The head of a restaurant robot turns 60 degrees each way on an upright spindle, and all its cables run up through the middle. Heights are from the top of the frame's shoulder plate.

Two 25 x 42 x 9 bearings sit in a housing at -10 to -1 and -27 to -18 mm. An 8 mm sleeve stands on the upper one, and another hangs under the lower. A toothed pulley, bore 25 mm and 16 mm long, stands on the upper sleeve at 7 mm. The head rests on four posts with M5 studs, 8 mm long, on a 34 mm square; their feet are at 32 mm. A 6 mm dowel must point down, 30 mm in front of the axis, to meet end stops and to stand over a home switch when the head looks straight ahead.

Five 3 mm cables pass, four of them with plugs 10 mm across and one with a smaller plug. A guest may push the head with 100 N at 183 mm. 100 a year.

Cables set the inside and bearings the outside: a 16 mm bore lets the 10 mm plugs through one after another, beside the cables already in place, and leaves a 4.5 mm wall under the 25 mm journal.

I turn it from 6061-T6 in one piece with its flange. The push gives 100 N x 188 mm at the upper bearing, or about 15 MPa in the tube, so aluminium is ample and keeps weight off the neck.

The flange is 70 mm across and runs from 23 to 32 mm. Its underside closes the stack of pulley, sleeves and bearings. Its 9 mm thickness takes the 8 mm studs in four tapped holes, and a reamed hole holds the dowel in a light press fit.

At the lower end a circlip groove, 23.9 mm in diameter, starts at -35.2 mm and leaves 0.2 mm of end play. Both ends of the bore have 1 mm chamfers to spare the cables.

CAD program (FreeCAD, mm):

```python
"""Neck spindle."""

import FreeCAD as App
import Part
from FreeCAD import Vector

LEAD = 0.5  # lead-in chamfer
B6905 = (25, 42, 9)
SHAFT_CLIPS = {15: (14.3, 1.1, 1, 2.2), 25: (23.9, 1.3, 1.2, 3)}  # DIN 471, by shaft: groove's diameter and width, circlip's thickness and breadth
LIGHT_PRESS = 0.01
NECK_CIRCLE = 30
NECK_SEAT, NECK_SLEEVE, NECK_SPACER = -1, (30, 8), (41.9, 37, 8)
NECK_STACK = NECK_SEAT - 2 * B6905[2] - NECK_SPACER[2]
NECK_END_PLAY = 0.2
NECK_CLIP_Z = NECK_STACK - NECK_SLEEVE[1] - NECK_END_PLAY
PULLEY_Z = NECK_SEAT + NECK_SLEEVE[1]
PULLEY_LEN = 16
SPINDLE_BORE, SPINDLE_FLANGE, SPINDLE_LOW, NECK_POSTS = 16, (70, 9), -39, 34
SPINDLE_TOP = PULLEY_Z + PULLEY_LEN + SPINDLE_FLANGE[1]
NECK_LUG = (6, 24)


def square(x, y=None, about=(0, 0)):
    """The four corners of a pattern x by y."""
    return [(about[0] + a * x / 2, about[1] + b * (y or x) / 2) for a in (-1, 1) for b in (-1, 1)]


def half_section(points):
    """The section of a turned piece, from its corners (radius, z)."""
    corners = [Vector(r, 0, z) for r, z in points]
    return Part.Face(Part.makePolygon(corners + corners[:1]))


HOME = (0, -NECK_CIRCLE)  # the dowel's place, over the home switch; the front is -y


def make_neck_spindle():
    """Hollow, for the head's cables."""
    r, bore, flange, under = B6905[0] / 2, SPINDLE_BORE / 2, SPINDLE_FLANGE[0] / 2, SPINDLE_TOP - SPINDLE_FLANGE[1]
    groove, width, _, _ = SHAFT_CLIPS[B6905[0]]
    seat = [(r - LEAD, SPINDLE_LOW), (r, SPINDLE_LOW + LEAD), (r, NECK_CLIP_Z - width), (groove / 2, NECK_CLIP_Z - width), (groove / 2, NECK_CLIP_Z), (r, NECK_CLIP_Z), (r, under)]
    section = half_section([*seat, (flange, under), (flange, SPINDLE_TOP), (bore + 1, SPINDLE_TOP), (bore, SPINDLE_TOP - 1), (bore, SPINDLE_LOW + 1), (bore + 1, SPINDLE_LOW)])
    spindle = section.revolve(Vector(0, 0, 0), Vector(0, 0, 1), 360)
    holes = [Part.makeCylinder(5 / 2, SPINDLE_TOP, Vector(x, y, 0)) for x, y in square(NECK_POSTS)]  # tapped
    holes.append(Part.makeCylinder((NECK_LUG[0] - LIGHT_PRESS) / 2, SPINDLE_TOP, Vector(*HOME, 0)))  # reamed
    return spindle.cut(holes)


result = make_neck_spindle()
Part.show(result)
```
